On the outer side of a robot's elbow, the forearm swings on a ball bearing around a hollow stub that is fixed in the upper arm's side plate. Measured outward from the plate's inner face, the aluminium plate is 8 mm thick with a 30 mm bore, of which a reducer fills the first 2.5 mm, and the bearing, a 6803 (17 × 26 × 5 mm, inner ring 19.9 mm over its shoulder), lies from 10 to 15 mm. The reducer's input shaft is pushed through the stub at assembly and then spins in it, sweeping 10.8 mm over its key. The bearing loads the stub with up to 650 N across the axis, and 20 are needed a year.

The stub has to join a 30 mm bore to a 17 mm bearing and still let a keyed shaft through. That makes it a short, stepped ring.

Its flange is 30.04 mm in diameter and pressed into the outer 5 mm of the plate, which leaves 0.5 mm to the reducer. A 19.6 mm shoulder, 2 mm long, sets the bearing at 10 mm and touches only its inner ring. The seat is 17.01 mm, a light press. An 11.5 mm bore clears the shaft's key by 0.35 mm all round.

The wall under the bearing is 2.75 mm. With the load 4.5 mm out from the plate, 650 × 4.5 / 380 mm³ gives 8 MPa, so the bores set the sizes.

What matters is that flange, seat and bore run true to each other, or the key would touch. All three are turned in one chucking, from C45 bar.

The model, in OpenSCAD:

```openscad
// Elbow trunnion.

$fn = 96;

SPIGOT = 30;
SPIGOT_HIGH = 2.5;
PRESS = 0.02;
SNUG = 0.01;
BEARING_6803 = [17, 26, 5];  // bore, outside, width
ARM_HALF = 21;
ARM_T = 8;
FORE_HALF = 31;
LEAD_IN = 0.4;
BORE = 11.5;

SHOULDER = FORE_HALF - ARM_HALF;

// Profile of a shaft from [diameter, from, to] steps, with lead-ins at both ends.
function stepped(steps, bore_d, lead = LEAD_IN) =
    let (
        corners = [for (s = steps) for (z = [s[1], s[2]]) [s[0] / 2, z]],
        last = len(corners) - 1,
        r0 = corners[0][0],
        z0 = corners[0][1],
        r1 = corners[last][0],
        z1 = corners[last][1]
    )
    [
        [r0 - lead, z0],
        [r0, z0 + lead],
        for (i = [1 : last - 1]) corners[i],
        [r1, z1 - lead],
        [r1 - lead, z1],
        [bore_d / 2 + lead, z1],
        [bore_d / 2, z1 - lead],
        [bore_d / 2, z0 + lead],
        [bore_d / 2 + lead, z0]
    ];

TRUNNION = stepped([
    [SPIGOT + 2 * PRESS, SPIGOT_HIGH + 0.5, ARM_T],
    [19.6, ARM_T, SHOULDER],
    [BEARING_6803[0] + SNUG, SHOULDER, SHOULDER + BEARING_6803[2]]
], BORE);

rotate_extrude()
    polygon(TRUNNION);
```
